Plug half of a European adapter module. Datum: centre of the socket face; z runs toward the wall plug.
- Nose to EN 50075: 35.3 x 13.7 mm, from z 13 to 31.
- Two pins, 18.6 mm apart at z 31, lean in 1.2 degrees toward their tips. 3.8 mm sleeves sink 1.5 mm; 2.8 mm shanks run back to contacts at z 21.3, where the tails are 19 mm apart.
- Each contact also has a 2.1 mm locating hole 14.2 mm from the axis.
- Shutter tray: x ±16.1, y -5.6 to 16.5, its corners trimmed to a 19.3 mm radius about the axis; its back at z 11.9.
- Lid meets it at z 2, with a 42 mm ring 1.5 mm high; it must fit one way round.
- For packing, it plugs into a cover: 42.1 mm bore, 5 mm deep, with two 0.25 mm beads, 16 degrees long, at ±x, 1.4 mm inside the rim. Two 6.35 x 1.6 mm blades then stand at y ±6.35 beside the nose.
- Fingers pull it out. 40 N pull on one pin. V-0.

PC V0, injection moulded, insulates the pins and takes drops. The body is 45.4 mm across with 1.6 mm walls. A 41.6 mm spigot enters the cover, whose rim stops on the shoulder at z 9.5. Two beads with 45 degree catching flanks snap behind the cover's; side cores form them.

The hollow nose has 1.2 mm walls and a web between the poles. Grooves 7.4 mm wide in its flat sides take the parked blades.

Drilling tilted holes would cost an operation. Instead, straight bores taper by 1.9 degrees a side, so the core pulls straight and the pins still have room to lean. The contact's hole and the sleeve's pocket set the angle, and a peg locates each contact. A pull on a pin passes through its contact to a 5.9 mm boss.

Two round lugs reach out to 25.4 mm radius for the fingers. A key inside the rim lets the lid on one way only.

CAD program (FreeCAD, mm):

```python
"""Euro shell."""

import FreeCAD as App
import Part
from FreeCAD import Vector
from math import atan2, degrees, radians, tan

R = 25.4
EURO_BODY, EURO_TOP = 9.5, 13  # European module, from its socket face: shoulder and root of the nose
EURO_R = 22.7
LUG_R, LUG_T = 8, 2.6
LID_T = 2
WALL = 1.6
DRAFT = 0.6
SPIGOT_R = 20.8
BEAD, BEAD_RAMP, BEAD_CATCH, BEAD_ARC, BEAD_AT = 0.25, 0.6, 0.25, 16, 1.4  # the cover's snaps: rise, runs of a gentle and a steep flank, arc, distance from its ends
EURO_PITCH = 18.6
EURO_SLEEVE_D = 3.8
NOSE_T, NOSE_SIDE, NOSE_L, NOSE_WALL = 13.7, 26.1, 18, 1.2
NOSE_R = 5.2  # round between its 45 degree flanks; the width stays within the standard's 0.7
EURO_SHANK = 2.8
EURO_SUNK = 1.5
TAIL_D = 2
BLADE_PITCH = 12.7
TRAY_X = 16.1
TRAY_FRONT = -5.6
TRAY_BACK = 16.5
TRAY_R = 19.3
TRAY_TOP = 11.9
SEAT = 21.3
TAB_AT = 14.2
SIDES = (1, -1)
EURO_ROOTS = [(side * EURO_PITCH / 2, 0) for side in SIDES]
ORIGIN, UP = Vector(0, 0, 0), Vector(0, 0, 1)


def lean(height, draft=DRAFT):
    return height * tan(radians(draft))


def rectangle(length, width, z):
    x, y = length / 2, width / 2
    return Part.makePolygon([Vector(-x, -y, z), Vector(x, -y, z), Vector(x, y, z), Vector(-x, y, z), Vector(-x, -y, z)])


def ribs(places, length, width, z0, z1, draft=DRAFT):
    """Blocks from z0 to z1, narrowing by the mould's draft."""
    narrowing = 2 * lean(abs(z1 - z0), draft)
    block = Part.makeLoft(
        [rectangle(length, width, z0), rectangle(length - narrowing, width - narrowing, z1)], True, True
    )
    return Part.makeCompound([block.translated(Vector(x, y, 0)) for x, y in places])


def rounds(places, d, z0, z1, draft=DRAFT):
    """Pins, bosses or holes, d across at z0."""
    (low, r_low), (high, r_high) = sorted([(z0, d / 2), (z1, d / 2 - lean(abs(z1 - z0), draft))])
    if draft:
        pin = Part.makeCone(r_low, r_high, high - low, Vector(0, 0, low))
    else:
        pin = Part.makeCylinder(d / 2, high - low, Vector(0, 0, low))
    # seams face outward, where the tabs cover those of the bosses
    return Part.makeCompound(
        [pin.rotated(ORIGIN, UP, degrees(atan2(y, x))).translated(Vector(x, y, 0)) for x, y in places]
    )


def rim(shape):
    """Edges of the top face."""
    return max(shape.Faces, key=lambda face: face.CenterOfMass.z).Edges


def beads(radius, z):
    """The cover springs oval to let its own beads pass those of a module"""
    profile = Part.makePolygon(
        [
            Vector(radius - BEAD, 0, z - 2 * BEAD_CATCH),
            Vector(radius + BEAD, 0, z),
            Vector(radius - BEAD, 0, z + 2 * BEAD_RAMP),
            Vector(radius - BEAD, 0, z - 2 * BEAD_CATCH),
        ]
    )
    bead = Part.Face(profile).revolve(ORIGIN, UP, BEAD_ARC).rotated(ORIGIN, UP, -BEAD_ARC / 2)
    return Part.makeCompound([bead, bead.rotated(ORIGIN, UP, 180)])


SPIGOT_SEAT = SPIGOT_R - lean(BEAD_AT)
EURO_BORE, KEY_AT = EURO_R - WALL, (0, WALL - EURO_R)


def outline(inset, z):
    """Hexagon with rounded points, inset from the root of the nose."""
    y = NOSE_T / 2 + lean(NOSE_L) - inset
    point = (NOSE_SIDE + NOSE_T) / 2 + lean(NOSE_L) - inset * 2**0.5
    side_x = point - y
    r = NOSE_R - inset
    centre = point - r * 2**0.5
    end_x, end_y = centre + r / 2**0.5, r / 2**0.5
    upper = [(end_x, end_y), (side_x, y), (-side_x, y), (-end_x, end_y)]
    edges = [Part.makeCircle(r, Vector(centre, 0, z), UP, -45, 45)]
    edges += Part.makePolygon([Vector(px, py, z) for px, py in upper]).Edges
    edges += [Part.makeCircle(r, Vector(-centre, 0, z), UP, 135, 225)]
    edges += Part.makePolygon([Vector(-px, -py, z) for px, py in upper]).Edges
    return Part.Wire(edges)


def nose(inset, z0, z1):
    """EN 50075 outline, with two grooves in which the blades lie."""
    body = Part.makeLoft([outline(inset, z0), outline(inset + lean(z1 - z0), z1)], True, True)
    grooves = [(0, side * (BLADE_PITCH / 2 + 0.8)) for side in SIDES]
    return body.cut(ribs(grooves, 7.4 + 2 * inset, 4 + 2 * inset, z1, z0))


tip = EURO_TOP + NOSE_L

# finger lugs
lug = Part.makeCylinder(LUG_R, LUG_T, Vector(LUG_R - R, 0, LID_T))
lug = lug.makeFillet(2, rim(lug))
lugs = Part.makeCompound([lug, lug.rotated(ORIGIN, UP, 180)])

# a recess locates the tray
recess = ribs(
    [(0, (TRAY_FRONT + TRAY_BACK) / 2)],
    2 * TRAY_X + 0.1,
    TRAY_BACK - TRAY_FRONT + 0.1,
    EURO_TOP - WALL,
    TRAY_TOP,
).common(rounds([(0, 0)], 2 * TRAY_R + 0.1, EURO_TOP - WALL, TRAY_TOP))

shell = rounds([(0, 0)], 2 * EURO_R, LID_T, EURO_BODY)
shell = shell.makeChamfer(0.25, rim(shell))
shell = shell.fuse(rounds([(0, 0)], 2 * SPIGOT_R, EURO_BODY, EURO_TOP))
shell = shell.makeChamfer(0.5, rim(shell))
shell = shell.fuse(beads(SPIGOT_SEAT, EURO_BODY + BEAD_AT + BEAD_CATCH))
shell = shell.fuse(lugs)
shell = shell.fuse(nose(0, EURO_TOP, tip))
shell = shell.cut(rounds([(0, 0)], 2 * EURO_BORE, LID_T, EURO_BODY - WALL, 1.5))
shell = shell.fuse(ribs([KEY_AT], WALL + 0.1, 2.4, EURO_BODY - WALL, LID_T + 0.2))  # keys the lid
shell = shell.cut(rounds([(0, 0)], 2 * TRAY_R + 0.4, EURO_BODY - WALL, EURO_TOP - WALL, 1.5))
shell = shell.cut(recess)
shell = shell.cut(nose(NOSE_WALL, EURO_TOP - WALL, tip - WALL))
shell = shell.fuse(ribs([(0, 0)], 1.5, 9, tip - WALL, TRAY_TOP))  # wall between the poles
shell = shell.fuse(rounds(EURO_ROOTS, 6.1, tip - WALL, SEAT))  # seats of the contacts, and the pegs that locate them and set the pins' tilt
shell = shell.fuse(ribs([(side * TAB_AT, 0) for side in SIDES], 5.6, TAIL_D + 0.4, tip - WALL, SEAT))
shell = shell.fuse(rounds([(side * TAB_AT, 0) for side in SIDES], TAIL_D, SEAT, SEAT - 1, draft=0))
shell = shell.cut(rounds(EURO_ROOTS, EURO_SHANK + 0.7, SEAT, tip - EURO_SUNK, 1.9))
shell = shell.cut(rounds(EURO_ROOTS, EURO_SLEEVE_D + 0.15, tip, tip - EURO_SUNK - 0.03, 0))

result = shell.removeSplitter()
Part.show(result)
```
